- Presses two copper jaws onto the lower cap of a 10 x 38 mm fuse and keeps up the grip as the warm copper relaxes.
- Force wanted: about 7 N on each jaw, besides the jaw's own.
- Datum: back face of the contact's flat bar, on the pole's middle plane.
- Contact: jaws' outer faces 12.3 mm apart with a fuse in; outer bend radius 1.8 mm at the bar. The cap's axis crosses the spring's line 10.4 mm forward.
- Caps vary by ±0.1 mm across.
- Housing: grooves at least 1.2 mm wide, reaching 11.4 mm forward and 7.5 mm to each side. Behind the bar they run 1.1 mm deep, but beyond the first 0.4 mm only 6.65 mm to each side.
- Goes on from behind, before the contact enters the housing.
- Dry cabinet; contact up to 110 °C.
- 300,000 pieces a year.

Copper that relaxes needs a spring with far more travel than the cap's tolerance. A U of 1 mm wire straddles the contact, its back on the bar and a leg along each jaw. For 7 N at the tips, each leg must be formed about 7 x (11.5³ / 3 + 11.5² x 6.65) / 9,300 = 1 mm closer than it sits. A cap 0.1 mm larger moves each leg only 0.05 mm, so the force changes by about 5 %.

Bending stress in the back is 7 x 11.5 / 0.098 = 820 MPa, and about 1.2 times that on the inside of the bends. That calls for hard stainless spring wire, type 301, bent on a wire former without waste.

The legs end 11 mm forward of the bar's back, just past the cap's axis and still inside their grooves. The inside bend radius is 1.5 mm: above 1.8 mm the wire would ride on the contact's bends, while a square corner would reach 7.15 mm sideways and strike the groove's step at 6.65 mm.

The model, in OpenSCAD:

```openscad
// Backup spring. A U of wire that presses the jaws together.
// Drawn as it sits with a fuse in; it is bent with each leg's tip about 1 mm closer to the middle.
// Z points forward from the axis of the U's back, 0.5 mm behind the back face of the contact's bar.

$fn = 96;

STRIP = 1;
CAP_D = 10.3;
WIRE_D = 1;
WIRE_R = 2;
WIRE_X = CAP_D / 2 + STRIP + WIRE_D / 2;
LOWER_LEG = 11.5;
leg = LOWER_LEG;
eps = 0.01;

module side() {
    // leg
    translate([WIRE_X, 0, WIRE_R - eps])
        cylinder(d = WIRE_D, h = leg - WIRE_R + eps);

    // bend
    translate([WIRE_X - WIRE_R, 0, WIRE_R])
        rotate([90, 0, 0])
            rotate([0, 0, -90])
                rotate_extrude(angle = 90)
                    translate([WIRE_R, 0])
                        circle(d = WIRE_D);
}

module spring() {
    union() {
        side();
        mirror([1, 0, 0]) side();

        // bottom of the U
        rotate([0, 90, 0])
            cylinder(d = WIRE_D, h = 2 * (WIRE_X - WIRE_R + eps), center = true);
    }
}

spring();
```
